- Holds the two bearings of a cart's drive wheel, in line with a gear motor.
- Datum: the wheel's axis is z, outward; z = 0 is the frame's side face; y is up.
- Mounting bracket: outer face at z = 3. M3 screws come through it on a 48 mm circle at 60, 180 and 300 degrees, and two 3 mm dowels at (±18.4, −7.5).
- A cover seats at z = 8 with M3 screws on the same circle at 0, 120 and 240 degrees; its opening is 32.8 mm.
- Bearings 12 x 24 x 6: the axle holds their inner rings between z = 26 and z = 43.5.
- A 16 mm coupling fills z = 5.2 to 23.2. A key must reach its set screw from above at z = 20.2. Motor screw heads reach 11.4 mm from the axis at z = 3 to 4.7.
- The wheel's hub turns beyond z = 44.5.
- Load: 200 N across the axis at z = 44. Make 40 a year.

Both bearings must share one line, so a single 24 mm bore runs right through and is cut in one chucking from 6061 bar. It also clears the coupling and the motor's screw heads.

The bearings go to the ends of the space that the axle gives them, with centres at z = 29 and 40.5. The 200 N knock then puts 200 × 15 / 11.5 = 261 N on the outer one and 61 N on the inner.

Two circlip grooves, 25.2 mm across, lie between the outer rings. Each bearing enters from its own end and stops against its clip, so the bore needs no step.

The barrel is 32 mm outside, to pass the cover. Its wall is 4 mm, and 3.4 mm at the grooves. The flange is 56 mm across and 5 mm thick, with six tapped M3 holes and two press holes of 2.98 mm for the dowels. A 5 mm hole in the barrel's top lets the key through.

The model, in CadQuery:

```python
"""Bearing housing."""

import math
import cadquery as cq

NOTCH_W = 40  # the gear motor passes over the lowest side rail here, and the flanks locate the drive's dowels
THICK = 3
FLANGE_D, FLANGE_OUT, FLANGE_PCD, BARREL_D, BARREL_OUT = 56, 8, 48, 32, 43.5  # bearing housing
BRACKET_SCREWS, COVER_SCREWS = (60, 180, 300), (0, 120, 240)  # angles on the housing's flange
DOWEL_D = 3
DOWEL_SEAT = 2.98
DOWELS = [(s * ((NOTCH_W - DOWEL_D) / 2 - 0.1), -7.5) for s in (-1, 1)]  # through the bracket into the notch
COUPLING_IN = 5.2
COUPLING_L = 18
COUPLING_HUB = 6
GRUBS_AT = (COUPLING_IN + COUPLING_HUB / 2, COUPLING_IN + COUPLING_L - COUPLING_HUB / 2)  # set screws on the two flats
ACCESS_D = 5
BEARING_D = 24
BEARING_W = 6
BEARINGS_AT = (26, BARREL_OUT - BEARING_W)
GROOVE_D = 25.2
GROOVE_W = 1.3
GROOVES_AT = (BEARINGS_AT[0] + BEARING_W, BEARINGS_AT[1] - GROOVE_W)  # between the outer rings
LEAD_IN = 0.5


def polar(diameter, angles):
    return [(diameter / 2 * math.cos(math.radians(a)), diameter / 2 * math.sin(math.radians(a))) for a in angles]


c, seat = LEAD_IN, BEARING_D / 2
housing = (
    cq.Workplane("XZ")
    .polyline([
        (seat + c, THICK), (FLANGE_D / 2, THICK), (FLANGE_D / 2, FLANGE_OUT), (BARREL_D / 2, FLANGE_OUT),
        (BARREL_D / 2, BARREL_OUT - c), (BARREL_D / 2 - c, BARREL_OUT), (seat + c, BARREL_OUT), (seat, BARREL_OUT - c), (seat, THICK + c)])
    .close()
    .revolve(360, (0, 0, 0), (0, 1, 0))
)
for z in GROOVES_AT:
    housing = housing.cut(cq.Workplane("XY", origin=(0, 0, z)).circle(GROOVE_D / 2).extrude(GROOVE_W))

screws = cq.Workplane("XY").pushPoints(polar(FLANGE_PCD, BRACKET_SCREWS + COVER_SCREWS)).circle(1.5).extrude(FLANGE_OUT)
dowels = cq.Workplane("XY").pushPoints(DOWELS).circle(DOWEL_SEAT / 2).extrude(FLANGE_OUT)
access = cq.Workplane("XZ", origin=(0, 0, GRUBS_AT[1])).circle(ACCESS_D / 2).extrude(-BARREL_D)  # towards +y

result = housing.cut(screws).cut(dowels).cut(access)
```
